A lunar rover's upper body turns on a waist drive at the foot of its tubular mast. This part joins the drive's output to the mast tube and carries the inner ring of a second bearing. z = 0 is the output face, z up.

- Output: pilot bore 20 mm, four M5 threads on a 38 mm circle, and a 5 mm dowel on the same circle standing 5 mm out. The fixed ring round the output is 76 mm across, its face 2 mm lower.
- Bearing 60 x 78 x 10 mm, from z = 25 to 35, bonded on.
- Mast tube: 60 mm outside, 56 mm bore, lower end at z = 37, bonded on.
- Surrounding sleeve: bore 76.9 mm.
- A 6 mm cable runs up the middle and twists.
- Bending 250 N m, torque 93 N m.

Two a year.

Drive, bearing and tube share one axis, so the heel is a turned cup of 6061, with its screw holes drilled in a jig.

The 8 mm floor has a 19.96 mm spigot, four screw holes, a through hole for the dowel and a 12 mm way for the cable. The cup's bore is 48.9 mm wide, so the M5 heads on their 38 mm circle fit with about 1 mm to spare and a long key reaches them from above.

Outside, a 64 mm body ends at z = 25 as the bearing's shoulder and stays 6 mm clear of the sleeve. A 59.94 mm journal follows, then a step at z = 37 on which the tube stands.

The plug above is 55.94 mm across and 35 mm long, with a 3.5 mm wall. The bending moment gives 250,000 / 7,117 = 35 MPa there. The torque shears the bond by 93,000 / 28 / 6,150 = 0.5 MPa, so the joint needs no cross screws.

CAD program (build123d, mm):

```python
"""Mast heel."""

import math
from typing import NamedTuple
from build123d import *

CLEARANCE = {2: 2.4, 2.5: 2.9, 3: 3.4, 4: 4.5, 5: 5.5, 6: 6.6, 8: 9, 10: 11}
SLIP = 0.04  # play of a pilot
BOND = 0.06  # play of a bonded seat
PIN_PLAY = 0.02  # of a hole that slips over a dowel
LEAD = 0.5  # lead-in chamfer
DOWN = (Align.CENTER, Align.CENTER, Align.MAX)


class Motor(NamedTuple):
    """The motor end of a cartridge. z runs from the output face to the rear."""
    name: str
    torque: float  # N m, without end
    per_amp: float  # N m
    od: float  # frameless stator
    stack: float
    length: float  # over the end windings
    gap_d: float
    rotor_bore: float
    rim: float
    front: float  # z of the housing's face on the circular spline
    wall: float  # its front wall
    ball: tuple  # shaft bearing: bore, outside, width
    shaft_bore: float
    brake: float  # its length
    waist: float  # the housing between its flanges
    flange: float
    rear_pcd: float
    rear_screw: float
    rear_count: int
    rear: float  # z of the end cap's face

    @property
    def bearing_z(self):
        return self.front + 1.5

    @property
    def stack_z(self):
        return self.front + self.wall + 1 + (self.length - self.stack) / 2

    @property
    def brake_z(self):
        return self.front + self.wall + self.length + 2

    @property
    def board_z(self):
        return self.brake_z + self.brake + BOARD_STAND


class Drive(NamedTuple):
    """A strain wave cup set with its output bearing."""
    name: str
    motor: Motor
    ratio: int
    limit: float  # N m, the gear's for average torque
    body: float  # outside of the cartridge
    od: float  # circular spline
    width: float
    pcd: float
    depth: float  # of the cup
    pitch_d: float
    boss: float  # flexspline's output boss
    bore: float
    boss_pcd: float
    boss_count: int
    boss_screw: float
    screw: float  # the tie screws through the circular spline
    tie: float  # their length
    tie_count: int
    hub: float  # the output bearing's inner ring
    out_pcd: float
    out_screw: float
    out_count: int

    @property
    def rated(self):
        return int(min(self.limit, self.motor.torque * self.ratio * GEAR_EFFICIENCY))

    @property
    def peak(self):
        return int(self.motor.per_amp * DRIVER_AMPS * self.ratio * GEAR_EFFICIENCY)

    @property
    def spline_z(self):
        return self.motor.front - self.width

    @property
    def cup_z(self):
        return self.spline_z - self.depth

    @property
    def room(self):
        """The gear housing's bore round the cup."""
        return 2 * round(self.pitch_d / 2 + 1.5)

    @property
    def tie_z(self):
        return self.motor.front + 1.5 * self.screw - self.tie


DRIVER_AMPS, GEAR_EFFICIENCY = 2.5, 0.75
MOTOR_50 = Motor("50", 0.54, 0.31, 50, 14, 22, 35, 26, 1.6, 44, 5, (15, 21, 4), 11.5, 9, 56, 66, 58, 4, 4, 94)
SIZE_20 = Drive("20", MOTOR_50, 160, 64, 76, 70, 7.5, 62, 21.3, 50.8, 32, 16, 24, 8, 5, 3, 40, 12, 50, 38, 5, 4)
OUT_PILOT = 20
PILOT_HEIGHT = 2
CABLE_BORE = 12
BOARD_STAND = 4
HINGE_Z = 705
FOOT_TOP = 58
SLEEVE_FLOOR = 8
SLEEVE_TOP_Z = 900
MAST_BEARING = (60, 78, 10)
MAST_D, MAST_WALL, MAST_LAP = 60, 2, 35
SHOULDER_Z = 1440
FRAME_BOTTOM = -86
MAST_HEAD_T = 7
BRACKET_T = 8


def outline(points, plane=Plane.XY):
    """A sketch through corners (u, v) or (u, v, radius)."""
    with BuildSketch(plane) as sketch:
        with BuildLine():
            Polyline([p[:2] for p in points], close=True)
        make_face()
        for u, v, radius in (p for p in points if len(p) == 3):
            fillet(sketch.vertices().sort_by_distance((u, v, 0))[0], radius)
    return sketch.sketch


def turn(points, mode=Mode.ADD):
    """Revolves corners (radius, z) about z."""
    revolve(outline(points, Plane.XZ), Axis.Z, mode=mode)


def circle_of(pcd, count, start=None):
    first = 180 / count if start is None else start
    return [(pcd / 2 * math.cos(a), pcd / 2 * math.sin(a)) for a in (math.radians(first + 360 * k / count) for k in range(count))]


def at_each(place, points):
    return Locations(*[place * Pos(*p) for p in points])


def bore(d, depth):
    Cylinder(d / 2, depth, align=DOWN, mode=Mode.SUBTRACT)


def reamed(d, depth, further=1):
    bore(d, depth)
    bore(round(d - 0.2, 1), depth + further)


def dowel_hole(drive, face, through=0):
    with Locations(face * Pos(drive.out_pcd / 2, 0, 0)):
        bore(drive.out_screw + PIN_PLAY, through) if through else reamed(drive.out_screw + PIN_PLAY, drive.out_screw + 0.5)


WAIST_REAR_Z = HINGE_Z + FOOT_TOP + SLEEVE_FLOOR
WAIST_Z = WAIST_REAR_Z + MOTOR_50.rear  # the waist drive's output face
MAST_TUBE_Z = (SLEEVE_TOP_Z + 2, SHOULDER_Z + FRAME_BOTTOM - MAST_HEAD_T)

journal, plug, step, pilot = (MAST_BEARING[0] - BOND) / 2, MAST_D / 2 - MAST_WALL - BOND / 2, MAST_TUBE_Z[0] - WAIST_Z, (OUT_PILOT - SLIP) / 2
under = SLEEVE_TOP_Z - MAST_BEARING[2] - WAIST_Z
with BuildPart() as heel:
    turn([(CABLE_BORE / 2, -PILOT_HEIGHT), (pilot - LEAD, -PILOT_HEIGHT), (pilot, LEAD - PILOT_HEIGHT), (pilot, 0), (journal + 2, 0), (journal + 2, under), (journal, under), (journal, step - LEAD), (journal - LEAD, step),
          (plug, step), (plug, step + MAST_LAP - LEAD), (plug - LEAD, step + MAST_LAP), (plug - 3.5, step + MAST_LAP), (plug - 3.5, BRACKET_T), (CABLE_BORE / 2, BRACKET_T)])
    with at_each(Rot(180, 0, 0), circle_of(SIZE_20.out_pcd, SIZE_20.out_count)):
        bore(CLEARANCE[SIZE_20.out_screw], BRACKET_T)
    dowel_hole(SIZE_20, Rot(180, 0, 0), BRACKET_T)

result = heel.part
```
